- Holds a plastic bar that presses the lower run of a crawler's track to the floor.
- Datum: outer face of the side plate, y = 0 and outward; x = 0 midway between the wheels; z up from the floor.
- Side plate: M5 threads at x = ±65, z = 36.
- Bar: 184 mm long, lying from y = 15 to 56 with its top at z = 18. It is held by M5 screws from below at x = ±65, y = 31.
- Load: up to 150 N upward at the bar's middle, y = 35.5, when the machine stands on deck. Skid turns add about 40 N sideways.
- Room: x within ±91, z from 18 to 45.
- Pool water, rinsed after use.
- 24 a year.

One folded angle links an upright plate to a flat bar, and laser cutting and bending make it without tooling. I use 5052 aluminium, 3.04 mm thick, with a 4 mm inside bend radius.

The worst case is 150 N at the bar's middle, 34 mm from the middle of the upright leg, together with a skid turn's 40 N outward at the floor, 36 mm below that leg's holes. That is 5,100 + 1,440 = 6,540 N mm. Across that leg's two holes the section is 165 x 3.04² / 6 = 254 mm³, which gives 26 MPa. The long fold keeps it stiff as well.

The angle is 176 mm long and stays inside the room at both ends. The flat reaches 41 mm out, past the bar's screws and its middle. The upright leg is 26 mm high, with holes 18 mm above the bar. All four holes are 5.5 mm, for M5.

CAD program (CadQuery, mm):

```python
"""Slider bracket. y = 0 is the side plate's outer face, and z = 0 is the bar's top, 18 above the floor.
PLATE_IN, PLATE_OUT and SLIDER_SCREW_Y count from the crawler's middle, and SLIDER_TOP and BRACKET_SCREW_Z from the floor."""

import cadquery as cq

PLATE_IN = 134
PLATE_T = 8
PLATE_OUT = PLATE_IN + PLATE_T
SLIDER_TOP = 18
BRACKET_L, BRACKET_REACH, BRACKET_H, BRACKET_T, BRACKET_BEND = 176, 41, 26, 3.04, 4
BRACKET_SCREW_X = 65
BRACKET_SCREW_Z = 36
SLIDER_SCREW_Y = 173
CLEAR = {3: 3.4, 4: 4.5, 5: 5.5, 6: 6.6, 8: 9}
SIDES = (-1, 1)

BRACKET_SCREWS = [(end * BRACKET_SCREW_X, BRACKET_SCREW_Z) for end in SIDES]


def bent_leg(plane, thickness, bend, flat, leg):
    """The section of a bent edge: its outer corner is the plane's origin, the flat runs along +x and the leg along +y."""
    outer = bend + thickness
    return (
        cq.Workplane(plane)
        .moveTo(outer, 0)
        .lineTo(flat, 0)
        .lineTo(flat, thickness)
        .lineTo(outer, thickness)
        .tangentArcPoint((thickness, outer), relative=False)
        .lineTo(thickness, leg)
        .lineTo(0, leg)
        .lineTo(0, outer)
        .tangentArcPoint((outer, 0), relative=False)
        .close()
    )


bracket = (
    bent_leg("YZ", BRACKET_T, BRACKET_BEND, BRACKET_REACH, BRACKET_H)
    .extrude(BRACKET_L / 2, both=True)
    .copyWorkplane(cq.Workplane("XY", origin=(0, 0, BRACKET_T)))
    .pushPoints([(end * BRACKET_SCREW_X, SLIDER_SCREW_Y - PLATE_OUT) for end in SIDES])
    .hole(CLEAR[5], BRACKET_T)
    .copyWorkplane(cq.Workplane("XZ"))
    .pushPoints([(x, z - SLIDER_TOP) for x, z in BRACKET_SCREWS])
    .hole(CLEAR[5], BRACKET_T)
)

result = bracket
```
